A cable turns a motorcycle's clutch release through this arm. Its hub has a key with three flats 6.5 mm from the axis on a 14.8 mm round, and the arm rests on the hub's shoulder, which is the datum. At 36 mm from the axis a 4.7 mm pin joins it to a clevis with a 2.9 mm wide gap, whose middle lies 0.75 mm below the shoulder, near the cable's line. The cable pulls with up to 200 N, square to the arm at rest and at 50° to it after 35° of turn. The arm rises 2.4 mm on the way, and a fixed guard crosses over the hub 6 mm above the shoulder's rest position. The place is oily and gritty. Make 40,000 a year.

Two limits set the thickness: the 2.9 mm clevis gap, and the guard 6 mm above a part that rises 2.4 mm. A 2.5 mm S355 plate leaves 0.4 mm in the clevis and 1.1 mm under the guard.

The head has a 13.5 mm radius round its keyed hole. Across that hole, the weakest section, 200 N at 36 mm gives 7,200 N·mm / 252 mm³ = 29 MPa. The sides taper to an eye of 8.5 mm radius with a 5 mm hole, so the pin turns freely.

A flat arm would put the middle of the eye 1.25 mm above the shoulder. Two gentle 20° bends lower it by 2 mm, to the clevis's height. Their inside radius is 3 mm, more than the plate's thickness, so they form easily.

One thickness and round corners suit a progressive die. Phosphate and the oil around it protect the steel.

The part in FreeCAD (millimetres):

```python
"""Lever."""

from math import acos, cos, radians, sin
import FreeCAD as App
import Part
from FreeCAD import Vector

KEY_D = 14.8
KEY_FLAT = 6.5
KEY_PLAY = 0.1
ARM = 36
LEVER_T = 2.5
HEAD_R = 13.5
EYE_R = 8.5
OFFSET_AT, OFFSET, OFFSET_ANGLE, LEVER_BEND = 18, 2, 20, 3
PIN_D = 5
OFFSET_RUN = (OFFSET - (2 * LEVER_BEND + LEVER_T) * (1 - cos(radians(OFFSET_ANGLE)))) / sin(radians(OFFSET_ANGLE))


def three_flats(d, flat):
    """A round section with three flats, so far from its axis."""
    corners = [
        Vector(2 * flat * cos(radians(a)), 2 * flat * sin(radians(a)), -ARM)
        for a in (60, 180, 300)
    ]
    flats = Part.Face(Part.makePolygon(corners + corners[:1])).extrude(Vector(0, 0, 2 * ARM))
    return Part.makeCylinder(d / 2, 2 * ARM, Vector(0, 0, -ARM)).common(flats)


def bent_strip():
    """The strip LEVER_T thick, bent down and back level by OFFSET."""
    inside, outside = LEVER_BEND, LEVER_BEND + LEVER_T
    x1, z1 = OFFSET_AT, -inside
    x2 = OFFSET_AT + (inside + outside) * sin(radians(OFFSET_ANGLE)) + OFFSET_RUN * cos(radians(OFFSET_ANGLE))
    z2 = outside - OFFSET

    def first(r, angle):
        return Vector(x1 + r * sin(radians(angle)), -ARM, z1 + r * cos(radians(angle)))

    def second(r, angle):
        return Vector(x2 - r * sin(radians(angle)), -ARM, z2 - r * cos(radians(angle)))

    def line(a, b):
        return Part.LineSegment(a, b).toShape()

    def bend(centre, r, start, end):
        return Part.Arc(centre(r, start), centre(r, OFFSET_ANGLE / 2), centre(r, end)).toShape()

    top_start = Vector(-ARM, -ARM, LEVER_T)
    top_end = Vector(2 * ARM, -ARM, LEVER_T - OFFSET)
    bottom_end = Vector(2 * ARM, -ARM, -OFFSET)
    bottom_start = Vector(-ARM, -ARM, 0)

    profile = Part.Wire([
        line(top_start, first(outside, 0)),
        bend(first, outside, 0, OFFSET_ANGLE),
        line(first(outside, OFFSET_ANGLE), second(inside, OFFSET_ANGLE)),
        bend(second, inside, OFFSET_ANGLE, 0),
        line(second(inside, 0), top_end),
        line(top_end, bottom_end),
        line(bottom_end, second(outside, 0)),
        bend(second, outside, 0, OFFSET_ANGLE),
        line(second(outside, OFFSET_ANGLE), first(inside, OFFSET_ANGLE)),
        bend(first, inside, OFFSET_ANGLE, 0),
        line(first(inside, 0), bottom_start),
        line(bottom_start, top_start),
    ])
    return Part.Face(profile).extrude(Vector(0, 2 * ARM, 0))


def key_hole():
    return three_flats(KEY_D + 2 * KEY_PLAY, KEY_FLAT + KEY_PLAY)


def lever_outline(arm):
    lean = acos((HEAD_R - EYE_R) / arm)
    x, y = cos(lean), sin(lean)
    head_top = Vector(HEAD_R * x, HEAD_R * y, -ARM)
    head_bottom = Vector(HEAD_R * x, -HEAD_R * y, -ARM)
    eye_bottom = Vector(arm + EYE_R * x, -EYE_R * y, -ARM)
    eye_top = Vector(arm + EYE_R * x, EYE_R * y, -ARM)
    return Part.Wire([
        Part.Arc(head_top, Vector(-HEAD_R, 0, -ARM), head_bottom).toShape(),
        Part.LineSegment(head_bottom, eye_bottom).toShape(),
        Part.Arc(eye_bottom, Vector(arm + EYE_R, 0, -ARM), eye_top).toShape(),
        Part.LineSegment(eye_top, head_top).toShape(),
    ])


pin_hole = Part.makeCylinder(PIN_D / 2, 2 * ARM, Vector(ARM, 0, -ARM))

result = (
    bent_strip()
    .common(Part.Face(lever_outline(ARM)).extrude(Vector(0, 0, 2 * ARM)))
    .cut(key_hole())
    .cut(pin_hole)
)
Part.show(result)
```
